The upper shell of a hoist's control handle closes over a load cell and a circuit board. Heights are from its lower rim; the vertical load line is the axis.

- It meets a middle shell 105.7 × 89.7 mm across, which has a 2.5 mm high lip, 102.2 × 86.2 mm outside.
- A steel flange, 38.1 mm across, supports it from inside at 65.5 mm. A 16 mm stem rises through it, with three M3 screws on a 26 mm circle and a cable 13 mm from the axis.
- A tray turns above it; its screw heads reach down to 76 mm.
- An M16 stop switch sits in front, 24 mm up, its nut inside. It gets struck by hand.
- Two M4 studs on long spacers pull the shells together, 29 mm to each side and 13 mm behind the axis; the spacers end 23 mm up.
- A board, 50 mm wide and 1.6 mm thick, stands 30.6 mm in front of the axis. Its top edge is 8 mm up and needs holding.

It hangs in workshops and gets knocked. Volume: 200 a year.

The cap carries no lifted load but must survive knocks and a struck stop button. ABS is tough enough, and one moulding combines the shell, two bosses and the board's guides.

Walls are 3.5 mm. The outside tapers from the oblong rim to a round neck, 66 mm across, whose roof lies on the steel flange at 65.5 mm and ends at 69 mm, clear of the tray. The front slopes by 3°, which releases the mould and gives the stop switch's nut a flat seat.

Bosses run down from the roof to 23 mm and take M4 threaded inserts, because screws cut into plastic wear out when the handle is serviced. Two notched ribs hold the board's upper corners without screws. A 2.75 mm deep recess in the rim takes the neighbour's lip with 0.25 mm of play. Beside it the rim's outline runs up for 4 mm with its 15 mm corners and 1° of draft at the sides, and rounds off only above that; front and back keep their 3°. This leaves about 1.3 mm of wall at the four corners beside the recess's floor. If the outside rounded off from the rim on, only about 0.5 mm would be left there, and a knock could crack it.

Inside corners are rounded, 1.5 mm between walls and 0.9 mm at ribs and bosses. The stop switch's hole is drilled afterwards, which saves a slide in the mould.

The part in CadQuery (millimetres):

```python
"""Head cap: the upper shell, with its rim on z = 0 and its front towards -Y.

The band is the middle shell, and the cup the lower one. BAND_TOP, NECK_Z, STOP_Z and the like are heights over the floor; the rim lies at BAND_TOP.
"""

import math
import cadquery as cq

CLEAR = {2: 2.4, 3: 3.4, 4: 4.5, 5: 5.5, 6: 6.6, 8: 9, 10: 11, 12: 13, 16: 18}  # up to M10: ISO 273, medium series
BOARD_T = 1.6
STEM_SHANK = 16
STEM_CIRCLE = 26
STEM_WAY_R = 13
STEM_WAY = 6
NECK_Z, NECK_D, BAND_TOP, BAND_LOW, SHELL_WALL, SHELL_LIP, SHELL_PLAY = 2069, 66, 2000, 1933, 3.5, 2.5, 0.25
BAND = (108, 92, 16)  # width, depth, corner radius
HEAD_CAP = ((0, 105.6, 15), (4, 105.46, 15), (10, 102.5, 20), (28, 95, 31), (44, 90.5, 36), (60, 87, 38))  # height over the band, width, corner radius
SHELL_DRAFT, CAP_SLOPE, CAP_EDGE = 1, 3, 7
SHELL_FILLET, ROOT_FILLET = 1.5, 0.9  # inside cap and cup: between walls, and at the roots of ribs and bosses
SHELL_SCREWS = [(-29, 13), (29, 13)]
SHELL_SPACER = 90
SHELL_BOSS = 8.5
STOP_Z = 2024
STOP_HOLE = 16.5
SHELL_INSERT = 5
CARD_SIZE, CARD_Y, CARD_Z, CARD_RIB, CARD_GRIP = (50, 78), -30.6, 1930, 2.5, 3

BAND_H = BAND_TOP - BAND_LOW
BAND_IN = BAND_H * math.tan(math.radians(SHELL_DRAFT))  # by so much the band narrows upward
STOP_PLACE = cq.Location((0, BAND_IN - BAND[1] / 2, 0), (1, 0, 0), 90 - CAP_SLOPE) * cq.Location((0, STOP_Z - BAND_TOP, 0))  # on the cap
RECESS = SHELL_LIP + SHELL_PLAY
BOSS_Z = SHELL_SPACER - BAND_H  # over the cap's rim: two spacers reach from there to the cup


def shell_body(rows):
    """A smooth body through rounded rectangles (z, width, depth, radius)."""
    sections = []
    for z, width, depth, radius in rows:
        face = cq.Face.makePlane(depth, width)
        face = face.fillet2D(radius, face.Vertices())
        sections.append(face.moved(cq.Location((0, 0, z))).outerWire())
    return cq.Workplane(obj=cq.Solid.makeLoft(sections)).clean()


def band_outline(inset):
    return (
        cq.Sketch()
        .rect(BAND[0] - 2 * inset, BAND[1] - 2 * inset)
        .vertices()
        .fillet(BAND[2] - inset)
    )


def drafted(d, length, origin, sense=1):
    """A boss or a core pin, d across at the origin, that widens along z (1) or against it (-1)."""
    wide = d / 2 + length * math.tan(math.radians(SHELL_DRAFT))
    return cq.Solid.makeCone(d / 2, wide, length, cq.Vector(*origin), cq.Vector(0, 0, sense))


def board_ribs(z):
    """Two ribs behind a shell's front wall, with their tips at z; their notches take the board's corners."""
    depth = BAND[1] / 4
    y = CARD_Y + BOARD_T + CARD_RIB - depth / 2
    left, right = [
        cq.Workplane(origin=(side * CARD_SIZE[0] / 2, y, z))
        .rect(CARD_RIB, depth)
        .workplane(offset=BAND_H)
        .rect(CARD_RIB + 2 * BAND_IN, depth + 2 * BAND_IN)
        .loft()
        for side in (-1, 1)
    ]
    notch = cq.Workplane(origin=(0, CARD_Y + BOARD_T / 2, z)).box(
        CARD_SIZE[0] + SHELL_PLAY, BOARD_T + SHELL_PLAY, 2 * CARD_GRIP
    )
    return left.union(right).cut(notch)


def head_cap_body(inset):
    """The cap's outside, or, with an inset of one wall, the room in it."""
    shoulder = HEAD_CAP[-1][0] - inset
    rows = [(min(z, shoulder), w - 2 * inset, BAND[1] - 2 * (inset + BAND_IN + min(z, shoulder) * math.tan(math.radians(CAP_SLOPE))), r - inset) for z, w, r in HEAD_CAP]
    neck = (
        cq.Workplane(origin=(0, 0, shoulder))
        .circle(NECK_D / 2 - inset)
        .extrude(NECK_Z - BAND_TOP - HEAD_CAP[-1][0], taper=SHELL_DRAFT)
    )
    return (
        shell_body(rows[:2])  # the rim keeps its corners past the recess, which leaves them 1.3 mm of wall
        .union(shell_body(rows[1:]))
        .faces(">Z")
        .edges()
        .fillet(CAP_EDGE - inset)
        .union(neck)
    )


def head_cap_moulding():
    top, roof = NECK_Z - BAND_TOP, HEAD_CAP[-1][0] - 2.5
    ceiling = HEAD_CAP[-1][0] - SHELL_WALL
    rib_z = CARD_Z + CARD_SIZE[1] + SHELL_PLAY - CARD_GRIP - BAND_TOP

    def rib_root(edge):
        """Along the ribs' flanks, where they meet the front wall and the ceiling."""
        c = edge.Center()
        return (
            abs(abs(c.x) - CARD_SIZE[0] / 2) < 3
            and c.y < -25
            and c.z > rib_z + 0.05
            and (c.y < -31 or c.z > ceiling - 6)
            and abs(edge.tangentAt(0.5).x) < 0.5
        )

    def boss_root(edge):
        c = edge.Center()
        return c.z > ceiling - 0.5 and any(math.hypot(c.x - x, c.y - y) < 6 for x, y in SHELL_SCREWS)

    room = head_cap_body(SHELL_WALL).faces(">Z").edges().fillet(SHELL_FILLET)
    room = room.cut(board_ribs(rib_z)).edges().filter(rib_root).fillet(ROOT_FILLET)
    for x, y in SHELL_SCREWS:
        room = room.cut(drafted(SHELL_BOSS, top, (x, y, BOSS_Z)))
    room = room.edges().filter(boss_root).fillet(ROOT_FILLET)

    recess = cq.Workplane().placeSketch(band_outline(BAND_IN + SHELL_WALL / 2 - SHELL_PLAY)).extrude(RECESS)  # takes the band's lip
    stem = (
        cq.Workplane(origin=(0, 0, top))
        .circle((STEM_SHANK + 0.4) / 2)
        .pushPoints([(STEM_WAY_R, 0)])
        .circle(STEM_WAY / 2)
        .polarArray(STEM_CIRCLE / 2, 60, 360, 3)
        .circle(CLEAR[3] / 2)
        .extrude(-top / 2)
    )
    cap = head_cap_body(0).cut(room).cut(recess).cut(stem)
    for x, y in SHELL_SCREWS:
        cap = cap.cut(drafted(3.6, roof - BOSS_Z, (x, y, roof), -1))
    return cap


stop = (
    cq.Workplane(cq.Plane(STOP_PLACE * cq.Location((0, 0, 1))))
    .circle(STOP_HOLE / 2)
    .extrude(-2 * SHELL_WALL)
)
inserts = (
    cq.Workplane(origin=(0, 0, BOSS_Z))
    .pushPoints(SHELL_SCREWS)
    .circle(SHELL_INSERT / 2)
    .extrude(9)
)

result = head_cap_moulding().cut(stop).cut(inserts)
```
